- Foot of a toy antenna. It turns on a roof stud by hand and carries a lever that tilts.
- Stud: 4.88 mm across, 1.75 mm high. A neighbouring wall stands 4.1 mm from its axis.
- Lever: its foot is a disc 1.65 mm thick and 2.3 mm in radius, with a clip for a 1.5 mm axle that lies 3.0 mm above the roof. Below the axle the foot reaches only 1.2 mm. Its rod is 1.6 mm thick.
- The lever tilts 70° to each side of upright and must stop there.
- It is pressed onto the stud by the lever, with about 10 N, and should pull off with 1.5 to 3 N before anything breaks.
- 100,000 a year.

One fit has to be bearing, brake and release. The socket is 4.94 mm, clear of the stud, and two beads at its mouth close to 4.83 mm. If they hold 2.9 N, they also brake the swivel with 2.9 × 2.44 = 7 N mm.

The outside is a 6.3 mm dome. At that width the wall round the stud would be under 0.7 mm and hard to fill, so the skirt flares to 6.9 mm, still clear of the neighbour.

A slot 1.75 mm wide takes the lever's foot with 0.05 mm a side. Its floor slopes to lie along the rod at 70°, so the rod stops on a face. Below that the slot follows the round foot and leaves the wall full.

The axle is moulded across the slot and ties the cheeks together. Pressing on with 10 N bends it to about 10 × 1.75 / 4 / 0.33 = 13 MPa. Blade and pin of the mould meet at the axle, so this ABS part needs no slides.

CAD program (build123d, mm):

```python
"""Antenna base. It pulls off its stud with under 3 N, and turns on it with about 7 N mm."""

from math import radians, sin, tan
from build123d import *

SOCKET_D, SOCKET_H = 4.94, 1.9
GRIP_D, BEAD_Z, BEAD_RAMP, BEAD_ARC = 4.83, (0.3, 0.7), 0.25, 10  # beads at a socket's mouth
DOME_D, DOME_H, SLOT_W, PIVOT_H = 6.3, 5.35, 1.75, 3
SKIRT_D = 6.9  # the skirt flares to this from the dome, because at 6.3 it is too thin to fill round the stud
DOME_BLEND = 12  # degrees above its equator, where the dome runs into the skirt
ROD_D = 1.6
FOOT_R = 2.3
TILT = 70
AXLE_D = 1.5


def level(z):
    return Plane.XY.offset(z)


def discs(d, z, places=((0, 0),)):
    with BuildSketch(level(z)) as outline:
        with Locations(*places):
            Circle(d / 2)
    return outline.sketch


def beads(places=((0, 0),), turn=0, count=2, bore=SOCKET_D, arc=BEAD_ARC):
    """A stud is gripped only by these beads at the mouth of its socket, where the wall is thin and springs: it pulls off with 2 to 3 N.
    They stand 0.055 proud and strip off the mould's core."""
    low, high = BEAD_Z
    with BuildPart() as bead:
        with BuildSketch(Plane.XZ.rotated((0, 0, -arc / 2))):
            Polygon((bore / 2 + 0.03, low - BEAD_RAMP), (bore / 2 + 0.03, high + BEAD_RAMP), (GRIP_D / 2, high), (GRIP_D / 2, low), align=None)
        revolve(axis=Axis.Z, revolution_arc=arc)
    with BuildPart() as part:
        with Locations(*places):
            with PolarLocations(0, count, turn):
                add(bead.part)
    return part.part


# the ends of the slot lie along the rod at full tilt, and stop it
stop_at = lambda x: PIVOT_H + x / tan(radians(TILT)) - ROD_D / 2 / sin(radians(TILT))
clear, centre = FOOT_R + 0.1, DOME_H - DOME_D / 2
with BuildPart() as part:
    with BuildSketch(Plane.XZ):
        with BuildLine():
            dome = CenterArc((0, centre), DOME_D / 2, DOME_BLEND, 90 - DOME_BLEND)
            TangentArc(dome @ 0, (SKIRT_D / 2, 0), tangent=-(dome % 0))
            Polyline((SKIRT_D / 2, 0), (0, 0), (0, DOME_H))
        make_face()
    revolve(axis=Axis.Z)
    extrude(discs(SOCKET_D, 0), SOCKET_H, mode=Mode.SUBTRACT)
    with BuildSketch(Plane.XZ):
        Polygon((0, stop_at(0)), (DOME_D, stop_at(DOME_D)), (DOME_D, DOME_D), (0, DOME_D), align=None)
        mirror(about=Plane.YZ)
        # below the stops the slot follows the lever's foot, which keeps the wall full
        with Locations((0, PIVOT_H)):
            Circle(clear)
    extrude(amount=SLOT_W / 2, both=True, mode=Mode.SUBTRACT)
    # the lever's axle ties the cheeks together
    with Locations((0, 0, PIVOT_H)):
        Cylinder(AXLE_D / 2, SLOT_W, rotation=(90, 0, 0))
    add(beads())

result = part.part
```
